This is the rotating outer body of a robot's wheel, which has its motor and brake inside. Measure z outward along the axle from the tyre's middle.

- Tyre: stretched on to a 110 mm seat, and held on the outboard side at z = 19.
- Magnet ring: 94 mm outside, z -15 to 18, bonded in. It runs 0.5 mm clear of a fixed 83 mm stator.
- Ball bearing: 32 mm outside, 9 wide, z 23 to 32.
- Brake: fixed body 70 mm across, up to z = 31.3. Its two discs have 38 mm hexagon holes, lie between z 25 and 30, must slide freely, and pass 15 N m to this part.
- Inboard cover: carries the wheel's second bearing. Its 94 mm spigot centres it in the ring's seat, z -17 to -15. It joins at z = -17, glued all round against water, with six M4 screws on a 102 mm circle.
- Plastic cap: seats at z = 24, and its beads snap 0.4 mm under an 86.4 mm rim.
- Wheel load 760 N; road spray. 600 a year.

With an air gap of only 0.5 mm, the magnet ring and the bearing must share one centre. So the shell is turned from a 6061 billet, with both seats cut in the same set-up.

The wall between the 94 mm ring seat and the 110 mm tyre seat is 8 mm, just enough for the M4 threads in its middle. A shoulder at 87 mm stops the ring's iron and stays 2 mm off the stator. Outboard, a 114 mm flange holds the tyre.

The brake needs a way to turn its discs without keys. I mill a room of 71.4 mm round the bearing boss and leave the boss as a hexagon, 37.8 across flats. The 0.2 mm of play lets the discs slide, and a chamfer leads them on. About 2.9 mm of wall remains between flat and bearing.

Over the room the dome is 2 mm thick and closed, so water can't enter from outside. A groove under its rim takes the cap's beads.

CAD program (build123d, mm):

```python
"""Hub shell."""

import math
from build123d import *

PITCH = {3: 0.5, 4: 0.7, 5: 0.8, 6: 1, 8: 1.25}  # ISO metric coarse
LEAD = 0.5  # lead-in chamfer
RIM_R = 55
HUB_BEARING = (15, 32, 9)
RING_R = 47
RING_Z = (-15, 18)
STATOR_R = 41.5
HUB_FACE, HUB_ROOM_R, HUB_SEATS, HUB_SCREW_R, HUB_SCREWS = -17, 39.5, (-23, 23), 51, 6
RING_STOP_R = STATOR_R + 2
BRAKE_D = 70
BRAKE_Z = (23.2, 31.3)
BRAKE_HEX = 38
HEX_PLAY = 0.2
HEX_LEAD = 0.8
UP = (0, 0, 1)
DOWN = (0, 0, -1)
ON = (Align.CENTER, Align.CENTER, Align.MIN)


def outline(points, plane=Plane.XY):
    """A closed sketch through points; a third number rounds that corner."""
    with BuildSketch(plane) as sketch:
        Polygon(*[p[:2] for p in points], align=None)
        for p in points:
            if len(p) > 2:
                fillet(sketch.vertices().sort_by_distance(p[:2])[0], p[2])
    return sketch.sketch


def half(profile):
    """A (radius, z) profile, to be revolved about z."""
    return outline(profile, Plane.XZ)


def circle(r, count, z=0, start=0):
    return [(r * math.cos(a), r * math.sin(a), z) for a in (math.radians(start + 360 * k / count) for k in range(count))]


def holes(d, depth, places, along=DOWN, lead=0):
    with Locations(*[Plane(p, z_dir=along) for p in places]):
        Cylinder(d / 2, depth, align=ON, mode=Mode.SUBTRACT)
        if lead:
            Cone(d / 2 + lead, d / 2, lead, align=ON, mode=Mode.SUBTRACT)


def tapped(d, depth, places, along=DOWN):
    """Blind threads, drilled three pitches deeper."""
    holes(d, depth, places, along)
    holes(d - PITCH[d], depth + 3 * PITCH[d], places, along)


SEAT_R, SEAT_W = HUB_BEARING[1] / 2 - 0.01, HUB_BEARING[2]  # N7: the outer rings turn under the load
CAP_Z = (24, 36)
CAP_R = (46, 40)
FLANGE_Z = 21
HUB_SHELL_ROOF = 32.5
DOME_R, DOME_TOP, CATCH_Z, CAP_CATCH = 43.2, (38.8, 34), 25.3, 0.4  # the cap's beads snap under the dome's rim
CAP_SEAT_R, GATE_ROOM = 44.7, 0.6  # the cap seats on the inner edge of its rim
GROOVE_R, BRAKE_ROOM = DOME_R - CAP_CATCH - 0.1, (BRAKE_D + 1.4, BRAKE_Z[1] + 0.7)
HUB_SHELL = [(RING_R + LEAD, HUB_FACE), (RIM_R - 1, HUB_FACE), (RIM_R, HUB_FACE + 1), (RIM_R, 19), (RIM_R + 2, 19), (RIM_R + 2, FLANGE_Z), (CAP_R[0] + 3, CAP_Z[0] - GATE_ROOM),
             (CAP_SEAT_R, CAP_Z[0] - GATE_ROOM), (CAP_SEAT_R, CAP_Z[0]), (GROOVE_R, CAP_Z[0]), (GROOVE_R, CATCH_Z), (DOME_R, CATCH_Z), (DOME_R, CATCH_Z + 0.2), DOME_TOP, (0, DOME_TOP[1]),
             (0, HUB_SHELL_ROOF), (SEAT_R - 2.5, HUB_SHELL_ROOF), (SEAT_R - 2.5, HUB_SEATS[1] + SEAT_W), (SEAT_R, HUB_SEATS[1] + SEAT_W), (SEAT_R, HUB_SEATS[1] + LEAD), (SEAT_R + LEAD, HUB_SEATS[1]),
             (HUB_ROOM_R, HUB_SEATS[1]), (RING_STOP_R, RING_Z[1] + 1.5), (RING_STOP_R, RING_Z[1]), (RING_R + 0.02, RING_Z[1]), (RING_R + 0.02, HUB_FACE + LEAD)]

with BuildPart() as piece:
    revolve(half(HUB_SHELL), Axis.Z)
    with BuildSketch(Plane.XY.offset(HUB_SEATS[1])):  # the brake's room, round a hexagon that drives its discs
        Circle(BRAKE_ROOM[0] / 2)
        RegularPolygon((BRAKE_HEX - HEX_PLAY) / 2, 6, major_radius=False, mode=Mode.SUBTRACT)
    extrude(amount=BRAKE_ROOM[1] - HUB_SEATS[1], mode=Mode.SUBTRACT)
    chamfer(piece.edges().filter_by(GeomType.LINE).filter_by_position(Axis.Z, HUB_SEATS[1] - 0.01, HUB_SEATS[1] + 0.01), HEX_LEAD)
    tapped(4, 10, circle(HUB_SCREW_R, HUB_SCREWS, HUB_FACE), UP)

result = piece.part
```
